- Four of these guide a shaker's moving parts along ground stainless rods, 10 mm in diameter, and keep a tray from twisting.
- Each hangs under a 3 mm plate that has two 4.8 mm holes, 25 mm apart, square to the rod.
- Rod axis: 12 mm below the plate's underside at two blocks, 12.5 mm at the other two. At these last the plate's height is set by other supports and may vary by 0.4 mm, and the block must not carry it.
- Room below the plate: 25 mm.
- Load: 145 N sideways, reversing: 10 kg, 100 mm off the tray's centre, swings with 223 N, and two blocks 154 mm apart take its twist. Stroke 25.4 mm at 400 a minute, so up to 0.53 m/s.
- Up to a week without a stop, at 60 °C in damp air, with no chance to oil it.
- Side play on the rod: 0.3 mm at most.
- 1,600 a year.

Nobody will oil this block, and it slides for days. Oil-filled sintered bronze brings its own supply. The bore's sides are flat, so the rod bears on a narrow band and not on its full width. Once it has bedded 0.025 mm into each side, the band is 1 mm wide and the peak pressure 145 / (1 × 25) = 5.8 MPa. Load and speed both swing, so at worst the mean is half of 5.8 × 0.53, or 1.5 MPa m/s, against the 1.7 or so that such bronze bears. That is close: a week's run at full load and speed must still show that the side play stays within 0.3 mm.

It is sawn from flat bar to 25 × 36 × 22 mm, which leaves 3 mm below it.

The bore must guide sideways but not up and down. So it is milled as an upright oval, 10.2 mm wide and 11.2 mm high: 0.2 mm of side play, and a rod axis anywhere from about 11.9 to 13.1 mm below the plate. A round bore would fight the other supports over the plate's height.

Two M4 threads, 12 mm deep, lie either side of the bore with 5.4 mm of metal between. Bronze holds machine screws well, and the plate's holes leave play to line the blocks up.

CAD program (FreeCAD, mm):

```python
"""Slide block. Oil-filled bearing bronze: four of these take the twist of an uneven load"""

import FreeCAD as App
import Part
from FreeCAD import Vector


def grid(xs, ys):
    return [(x, y) for y in ys for x in xs]


def both(v):
    return -v, v


ROD_D = 10
BLOCK, BLOCK_BORE, BLOCK_DROP, BLOCK_PITCH, BLOCK_TAP = (25, 36, 22), ROD_D + 0.2, 12, 25, 12
BLOCK_FLOAT = 1  # the bore is this much higher than wide, so that the plate's height may vary


def holes(places, d, depth=5):
    return [Part.makeCylinder(d / 2, depth, Vector(x, y, -depth)) for x, y in places]


def slot(x, length):
    r = BLOCK_BORE / 2
    top = -BLOCK_DROP
    bottom = top - BLOCK_FLOAT
    edges = [
        Part.Arc(Vector(x, r, top), Vector(x, 0, top + r), Vector(x, -r, top)).toShape(),
        Part.LineSegment(Vector(x, -r, top), Vector(x, -r, bottom)).toShape(),
        Part.Arc(Vector(x, -r, bottom), Vector(x, 0, bottom - r), Vector(x, r, bottom)).toShape(),
        Part.LineSegment(Vector(x, r, bottom), Vector(x, r, top)).toShape(),
    ]
    return Part.Face(Part.Wire(edges)).extrude(Vector(length, 0, 0))


block = Part.makeBox(*BLOCK, Vector(-BLOCK[0] / 2, -BLOCK[1] / 2, -BLOCK[2]))
block = block.cut(slot(-BLOCK[0], 2 * BLOCK[0]))
block = block.cut(holes(grid([0], both(BLOCK_PITCH / 2)), 4, BLOCK_TAP))

result = block
Part.show(result)
```
